- Shields the lower half of a boiler's 6 mm steel end plate, where gas at about 1,110 °C turns toward the superheater.
- Datum: the water drum's axis and the plate's inner face. The drum, 990 mm across, passes through.
- Five 88.9 mm tubes at 262 °C lie on the plate. They rise upright 140 and 445 mm to front and rear, and 720 mm to the front. Near the drum they bend on 180 mm radius and lean to its axis, 13.5°, 43° and 60° from vertical.
- A 219 mm header in the tubes' plane falls 3° forward from the drum's axis.
- Wool packing ends 930 mm in front; the rear wall stands 576 mm behind, and its own lining starts 155 mm from the plate.
- Two 219 mm header ends, 580 mm to front and rear and 244 mm up, stop 120 mm from the plate.
- The upper shield starts 3,903 mm up.
- The plate's seams must stay visible until the water test.
- 12 a year.

The plate can't face this gas bare. It touches the round tubes only along their backs, up to 305 mm apart, and at only 10 kW/m² its middle would run 10,000 × 0.1525² / (2 × 40 × 0.006) = 485 K above them.

I use refractory castable, poured in place after the water test. It fills in round the bent tubes, which sawn board could not do without many pieces. Studs welded to the plate before the pour key the slab to it; they are not drawn.

The slab is 154 mm thick, 1 mm short of the rear wall's lining. The tube beds are 90 mm deep, so 64 mm covers the tubes. Two recesses, 35 mm deep, clear the header ends by 1 mm; the rear one is open toward the rear wall.

In front of the drum the foot lies 90 mm above the drum's axis, because the sloping header's crown is still 84 mm up where it leaves the drum. The top stops at 3,897 mm. That leaves a 6 mm joint under the upper shield, so that both can grow.

The part in CadQuery (millimetres):

```python
"""Left lower lining. Covers an end plate and its tubes, from the last end wall tube to the rear wall. The beds of the tubes are drawn square. The studs that key it to the plate are left out."""

from math import cos, radians, sin, sqrt, tan
import cadquery as cq

LENGTH = 10400
DRUM_Y, WATER_Z = 7450, 1250
WALL_TUBE = (88.9, 5)
HEADER = (219, 12.5)
HEADER_R = HEADER[0] / 2
CROWN = 181  # from the back of the cladding to the tubes' crowns
BANK_HALF = 580
WATER_INNER, WATER_OUTER = 450, 495
TUBE_PROUD = 18
PITCH, PANEL_TUBES, PANELS = 152, 16, 4
PANEL = PITCH * PANEL_TUBES
TUBE_BEND = 180
FIN_T = 8
WELD_GAP = 0.1
FIN_ROOT = 1
EDGE_STRIP = LENGTH / 2 - PANELS / 2 * PANEL - CROWN
BANK_JOINT = 3900  # a bent tube is butt-welded from two halves, so high over the water drum's axis
# offset from the drums' plane, lean into the water drum, sides with a tube at the end plate
BANK_ROWS = [(140, 13.5, (-1, 1)), (445, 43, (-1, 1)), (720, 60, (-1,))]
SEAL_BAR_W, SEAL_BAR_AT = 80, 90  # a seal bar lies so far beside the stubs' axes
CAP_T = 35
END_LINING_Y = 6520
END_LINING_Z = 1340
LINING_JOINT = 3


def chord(radius, offset):
    """Half the chord of a circle at that offset from its centre."""
    return sqrt(radius ** 2 - offset ** 2)


def tube_bed(offset, foot, way, width):
    """Leaves the drum along a radius, and turns upright to meet its other half."""
    lean = radians(foot)
    start = WATER_INNER - TUBE_PROUD
    bend_x = offset - TUBE_BEND
    bend_y = offset / tan(lean) + TUBE_BEND * tan(lean / 2)

    def side(shift):
        """Foot, start and end of the bend, and top of one side of the bed."""
        r = TUBE_BEND + shift
        return [
            (way * (start * sin(lean) + shift * cos(lean)), start * cos(lean) - shift * sin(lean)),
            (way * (bend_x + r * cos(lean)), bend_y - r * sin(lean)),
            (way * (bend_x + r), bend_y),
            (way * (bend_x + r), BANK_JOINT),
        ]

    outer, inner = side(width / 2), side(-width / 2)
    return (
        cq.Workplane("XY", origin=(0, 0, -width))
        .moveTo(*outer[0])
        .lineTo(*outer[1])
        .tangentArcPoint(outer[2], relative=False)
        .lineTo(*outer[3])
        .lineTo(*inner[3])
        .lineTo(*inner[2])
        .tangentArcPoint(inner[1], relative=False)
        .lineTo(*inner[0])
        .close()
        .extrude(2 * width)
    )


thickness, bed = EDGE_STRIP - FIN_ROOT, WALL_TUBE[0] + FIN_ROOT
# from the drum's axis to those of the division and rear wall's headers beside it
side_reach = chord(WATER_OUTER, SEAL_BAR_AT) + SEAL_BAR_W + chord(HEADER_R, SEAL_BAR_AT)
edge, cap, joint = END_LINING_Z - WATER_Z, chord(side_reach, BANK_HALF), BANK_JOINT - LINING_JOINT
front, back = END_LINING_Y - DRUM_Y, BANK_HALF - FIN_T / 2
outline = [(front, edge), (0, edge), (back, cap), (back, joint), (front, joint)]

drum_hole = cq.Workplane("XY").circle(WATER_OUTER + WELD_GAP).extrude(thickness)
result = cq.Workplane("XY").polyline(outline).close().extrude(thickness).cut(drum_hole)

for offset, foot, ways in BANK_ROWS:
    for way in ways:
        result = result.cut(tube_bed(offset, foot, way, bed))

header_caps = (
    cq.Workplane("XY", origin=(0, 0, EDGE_STRIP - CAP_T - FIN_ROOT))
    .pushPoints([(-BANK_HALF, cap), (BANK_HALF, cap)])
    .circle(HEADER_R + FIN_ROOT)
    .extrude(2 * (CAP_T + FIN_ROOT))
)
result = result.cut(header_caps)
```
